Crews open and close a camera clamp with this piece, often in gloves, many times a day. It pushes a sliding jaw along an M6 stud. Springs push the jaw back, so it need only press.

Measure from the jaw's outer face when shut. The stud is an M6x40 button-head screw fixed in the clamp's body, with its head's underside 18 mm out; the head is 10.5 wide and 3.3 high. The jaw has to open 6 mm and no more, and the piece must never come off the stud.

Room is tight below: a platform lies 5 mm under the stud's axis and runs out to 4 mm from the jaw's face. The camera's floor is 20 mm above the axis.

A 6 kg camera asks about 100 N of the jaw; give three times that by finger force. The shop hobs module 0.5 pinions from 22 mm bar. We need 150 a year.

The stud's own head can serve as the stop. I bore the outer end 11 mm wide and 11 deep, so the head lies inside. Shut, the bore's floor is 12 mm from the jaw and the head 18, so the nut backs off exactly 6 mm, in six turns, and then meets the head. It cannot be lost.

The thread takes 8.5 of the remaining 12 mm, 1.4 diameters, still ample in 7075 for the force below. I use the shop's 7075 pinion bar.

The other 3.5 mm, next to the bore's floor, are bored out to 7 mm. Even a fully threaded M6 screw may lack full thread for three pitches, 3 mm, under its head, and a nut threaded right up to the bore's floor would jam there with the jaw only 3 mm open. The head, 10.5 wide, still meets the floor round the 7 mm hole. I ask the clamp's designer for a fully threaded stud, with full thread to within 3 mm of its head: an M6x40 with only 24 mm of thread would end its thread 2 mm from the jaw, and the nut could not work at all.

The grip is 22 mm across and 18 long, with 42 ribs cut by the pinions' hob. It leaves 9 mm below the camera for fingers. About 0.5 N·m by hand presses the jaw with 0.5 / (0.2 × 0.006) = 417 N.

A grip that size would hit the platform. So a neck 9 mm across and 5 long reaches over the platform's edge with 0.5 mm beneath it, and the grip begins 1 mm beyond.

The model, in build123d:

```python
"""Thumb nut. The head of its stud lies in the bore, and stops it when the jaw is open.

z = 0 is the outer end; the neck's end, at z = 23, bears on the jaw's outer face.
"""

import math
from build123d import *

EDGE, FINE_EDGE = 0.5, 0.3  # chamfers on the grip and on the neck, at their ends toward the jaw
MODULE = 0.5
PRESSURE_ANGLE = 20
BACKLASH = 0.03
THUMB_RIBS, THUMB_H, THUMB_NECK, THUMB_L, THUMB_THREAD, THUMB_BORE = 42, 18, 9, 23, 8.5, 11  # thumb nut
THUMB_RELIEF, THUMB_RELIEF_L = 7, 3.5  # clears the stud where it may lack full thread, 3 mm under its head
THUMB_FLOOR = THUMB_L - THUMB_THREAD - THUMB_RELIEF_L  # the bore's floor, which meets the stud's head
THUMB_D = MODULE * (THUMB_RIBS + 2)


def polar(radius, angle, z=0):
    return Vector(radius * math.cos(math.radians(angle)), radius * math.sin(math.radians(angle)), z)


def broken(rows):
    """Rows of (diameter, z[, chamfer]) as points (radius, z); a chamfer on the first or last row is ignored."""
    points, out = [Vector(row[0] / 2, row[1]) for row in rows], []
    for k, row in enumerate(rows):
        if len(row) == 3 and 0 < k < len(rows) - 1:
            out += [points[k] + (points[j] - points[k]).normalized() * row[2] for j in (k - 1, k + 1)]
        else:
            out.append(points[k])
    return [(p.X, p.Y) for p in out]


def half_section(outside, inside=None):
    """The half section of a turned piece from its outside and its bore, each listed along z."""
    inside = inside or [(0, outside[0][1]), (0, outside[-1][1])]
    rows = outside + [row for row in inside[::-1] if row not in outside]
    with BuildSketch(Plane.XZ) as section:
        with BuildLine():
            Polyline(*broken([rows[-1], *rows, rows[0]])[1:-1], close=True)
        make_face()
    return section.sketch


def tooth_gaps(teeth):
    """All gaps of an involute spur gear; a tooth stands on +x."""
    pitch_r, angle = MODULE * teeth / 2, math.radians(PRESSURE_ANGLE)
    involute = lambda a: math.tan(a) - a
    half = lambda r: math.degrees((math.pi * MODULE / 2 + BACKLASH) / 2 / pitch_r - involute(angle) + involute(math.acos(pitch_r * math.cos(angle) / r)))
    radii = pitch_r - 1.25 * MODULE, pitch_r, pitch_r + 1.2 * MODULE
    left, right = ([polar(r, side * half(r)) for r in radii] for side in (1, -1))
    with BuildSketch() as gap:
        with BuildLine():
            ThreePointArc(*left)
            Line(left[-1], right[-1])
            ThreePointArc(*right[::-1])
            Line(right[0], left[0])
        make_face()
    return Sketch([gap.sketch.face().rotate(Axis.Z, (k + 0.5) * 360 / teeth) for k in range(teeth)])


THUMB_OUTSIDE = [(THUMB_D, 0, 1), (THUMB_D, THUMB_H, EDGE), (THUMB_NECK, THUMB_H), (THUMB_NECK, THUMB_L, FINE_EDGE)]
THUMB_INSIDE = [
    (THUMB_BORE, 0), (THUMB_BORE, THUMB_FLOOR), (THUMB_RELIEF, THUMB_FLOOR), (THUMB_RELIEF, THUMB_L - THUMB_THREAD),
    (6, THUMB_L - THUMB_THREAD), (6, THUMB_L)]

with BuildPart() as nut:
    revolve(half_section(THUMB_OUTSIDE, THUMB_INSIDE), Axis.Z)
    extrude(tooth_gaps(THUMB_RIBS), amount=THUMB_H, dir=(0, 0, 1), mode=Mode.SUBTRACT)  # grip ribs

result = nut.part
```
